This housing joins a handheld plastic extruder to its electric drive. The hire depot swaps drives, so the drive must come off with hand tools.

Datum is the front joint face; distances run backward.

- Drive collar: 43 mm across, ends at 14 mm, plain back to 38 mm.
- Next housing: spigot 40 mm across and 2 mm long. It carries a bearing 32 mm across whose rear face lies at 2 mm and must not creep back.
- Four M4 tie screws, radius 27 mm, 25 degrees above and below the horizontal on each side, reach 8 mm in.
- A 17 mm spindle reaches up to 4 mm, where a 20 mm shaft takes over. A 6 mm pin from below must enter the spindle's cross hole at 8.5 mm.
- A bracket passes 33 mm above the axis.

The drive's torque peaks at 20 N m. Melt thrust adds 500 N to each tie screw. Sites are dry. We need 2,000 a year.

A plain collar and hand tools call for a friction clamp with one screw. The rear is bored 43 mm and 14.5 mm deep, so it grips 14 mm of collar and keeps 0.5 mm free at its end. At peak the grip must hold 20 N m / 21.5 mm = 930 N.

A 2 mm slit underneath and a 1 mm cross cut through the lower half make two jaws. Without the cross cut the solid front would hold them open. An M6 screw 26.5 mm below the axis draws them together. The outside, 65 mm there, leaves 3 mm beyond its thread at the slit and passes under the bracket.

The front has a 40 mm recess, 2.2 mm deep, and four M4 threads 9.5 mm deep. Its 29 mm bore clears spindle and shaft, yet its edge stops the 32 mm bearing. A 6.2 mm hole admits the pin.

It is turned from 6061, which is light, and the lathe makes the round seats anyway.

The model, in build123d:

```python
"""Clamp housing. x runs forward along the axis and z up; the front joint face lies at x = 45, so the brief's distances are 45 - x."""

import math
from build123d import *

COLLAR_D = 43
LOCK_PIN_X, LOCK_PIN_D = 36.5, 6.2  # a 6 mm pin through the clamp housing holds the spindle while the drive shaft is screwed on or off
COARSE = {3: (0.5, 2.5), 4: (0.7, 3.3), 5: (0.8, 4.2), 6: (1, 5), 8: (1.25, 6.8), 12: (1.75, 10.2)}  # ISO 261: pitch, tap drill
DRILL_POINT, TAP_ROOM = 140, 2  # degrees; pitches of core hole under a blind thread
CLAMP_X = 17
CLAMP_STEP_X = 31.5
THRUST_HOUSING_X = 45
CLAMP_D = 65
CLAMP_STEP_D = 63
CLAMP_SCREW, CLAMP_SLIT_W, JAW_CUT_W = (23.5, -9, -26.5), 2, 1
BOLT_R = 27
TIE_ANGLES = (25, 155, 205, 335)
SPIGOT_D = 40
SPIGOT_L = 2
SPIGOT_PLAY = 0.2
X, Y, Z = Vector(1, 0, 0), Vector(0, 1, 0), Vector(0, 0, 1)
CUT = Mode.SUBTRACT
FROM_FACE = (Align.CENTER, Align.CENTER, Align.MIN)


def sin(angle):
    return math.sin(math.radians(angle))


def cos(angle):
    return math.cos(math.radians(angle))


def tan(angle):
    return math.tan(math.radians(angle))


def around(radius, angles):
    """y, z of places on a circle about the x axis."""
    return [(radius * cos(a), radius * sin(a)) for a in angles]


def facing(at, way):
    """A place whose z points along way."""
    way = Vector(way)
    return Plane(at, x_dir=Y if abs(way.X) > 0.999 else X - way * way.X, z_dir=way).location


def outline(plane, corners):
    """A face from corners (u, v) or (u, v, radius)."""
    spots = [plane.from_local_coords((c[0], c[1], 0)) for c in corners]
    ends = []
    for k, (corner, spot) in enumerate(zip(corners, spots)):
        if len(corner) < 3:
            ends.append((spot, None, spot))
            continue
        back, ahead = (spots[k - 1] - spot).normalized(), (spots[(k + 1) % len(spots)] - spot).normalized()
        half = back.get_angle(ahead) / 2
        leg, rise = corner[2] / tan(half), corner[2] / sin(half) - corner[2]
        ends.append((spot + back * leg, spot + (back + ahead).normalized() * rise, spot + ahead * leg))
    edges = []
    for k, (start, middle, end) in enumerate(ends):
        if (start - ends[k - 1][2]).length > 1e-6:
            edges.append(Edge.make_line(ends[k - 1][2], start))
        if middle is not None:
            edges.append(Edge.make_three_point_arc(start, middle, end))
    return Face(Wire(edges))


def oblong(plane, u, v, radius=0):
    """A rectangle over the spans u and v."""
    return outline(plane, [(u[i], v[j], radius)[:3 if radius else 2] for i, j in ((0, 0), (1, 0), (1, 1), (0, 1))])


def turn(profile, y=0, z=0, mode=Mode.ADD):
    """Revolves corners (x, diameter) or (x, diameter, radius) about a line along x."""
    plane = Plane((0, y, z), x_dir=X, z_dir=-Y)
    revolve(outline(plane, [(c[0], c[1] / 2, *c[2:]) for c in profile]), Axis((0, y, z), X), mode=mode)


def land(start, end, d, rear=0, front=0):
    """Corners of a round from start to end, with a chamfer of that size at its rear and front."""
    return [(start, d - 2 * rear)] * bool(rear) + [(start + abs(rear), d), (end - abs(front), d)] + [(end, d - 2 * front)] * bool(front)


def bored(start, end, d, rear=0, front=0):
    """Corners of a bore, with a lead-in of that size at its rear and front."""
    return land(start, end, d, -rear, -front)


def turned(outside, inside):
    """Revolves what lies between two contours, both listed along x."""
    turn([*outside, *inside[::-1]])


def block(x, y, z, mode=Mode.ADD):
    extrude(oblong(Plane.XY.offset(min(z)), x, y), abs(z[1] - z[0]), dir=Z, mode=mode)


def bosses(places, way, d, length, draft=0, mode=Mode.ADD):
    """Round bosses from each place along way; they widen by draft degrees a side."""
    with Locations(*[facing(at, way) for at in places]):
        if draft:
            Cone(d / 2, d / 2 + length * tan(draft), length, align=FROM_FACE, mode=mode)
        else:
            Cylinder(d / 2, length, align=FROM_FACE, mode=mode)


def holes(places, way, d, depth, draft=0):
    bosses(places, way, d, depth, draft, CUT)


def drilled(places, way, d, depth):
    """Blind holes that end in the drill's point."""
    holes(places, way, d, depth)
    with Locations(*[facing(Vector(at) + Vector(way) * depth, way) for at in places]):
        Cone(d / 2, 0, d / 2 / tan(DRILL_POINT / 2), align=FROM_FACE, mode=CUT)


def tapped(places, way, d, depth):
    """Blind coarse threads over their core holes."""
    pitch, core = COARSE[d]
    drilled(places, way, core, depth + TAP_ROOM * pitch)
    holes(places, way, d, depth)


def bolt_circle(x, angles):
    return [(x, y, z) for y, z in around(BOLT_R, angles)]


RECESS_DEEP = SPIGOT_L + SPIGOT_PLAY
CLAMP_OUTSIDE = land(CLAMP_X, CLAMP_STEP_X, CLAMP_D, 0.5, 0.3) + land(CLAMP_STEP_X, THRUST_HOUSING_X, CLAMP_STEP_D, front=0.3)
CLAMP_INSIDE = (bored(CLAMP_X, CLAMP_STEP_X, COLLAR_D, rear=0.8) + bored(CLAMP_STEP_X, THRUST_HOUSING_X - RECESS_DEEP, 29)
                + bored(THRUST_HOUSING_X - RECESS_DEEP, THRUST_HOUSING_X, SPIGOT_D, front=0.5))
CLAMP_HEAD_SEAT = ([(CLAMP_SCREW[0], -CLAMP_D / 2, CLAMP_SCREW[2])], Y, 10.5, CLAMP_D / 2 + CLAMP_SCREW[1])
CLAMP_CLEARANCE, CLAMP_THREAD = ([CLAMP_SCREW], Y, 6.6, -CLAMP_SCREW[1]), ([(CLAMP_SCREW[0], CLAMP_SLIT_W / 2, CLAMP_SCREW[2])], Y, 6, 24)
TIE_THREADS = (bolt_circle(THRUST_HOUSING_X, TIE_ANGLES), -X, 4, 9.5)
CLAMP_LOCK_HOLE = ([(LOCK_PIN_X, 0, -CLAMP_STEP_D / 2)], Z, LOCK_PIN_D, 22)

with BuildPart() as housing:
    turned(CLAMP_OUTSIDE, CLAMP_INSIDE)
    block((CLAMP_X, CLAMP_STEP_X), (-CLAMP_SLIT_W / 2, CLAMP_SLIT_W / 2), (-CLAMP_D, 0), CUT)  # the slit
    block((CLAMP_STEP_X - JAW_CUT_W / 2, CLAMP_STEP_X + JAW_CUT_W / 2), (-CLAMP_D, CLAMP_D), (-CLAMP_D, 0), CUT)  # frees the two jaws
    for hole in (CLAMP_HEAD_SEAT, CLAMP_CLEARANCE, CLAMP_THREAD, CLAMP_LOCK_HOLE):
        holes(*hole)
    tapped(*TIE_THREADS)

result = housing.part
```
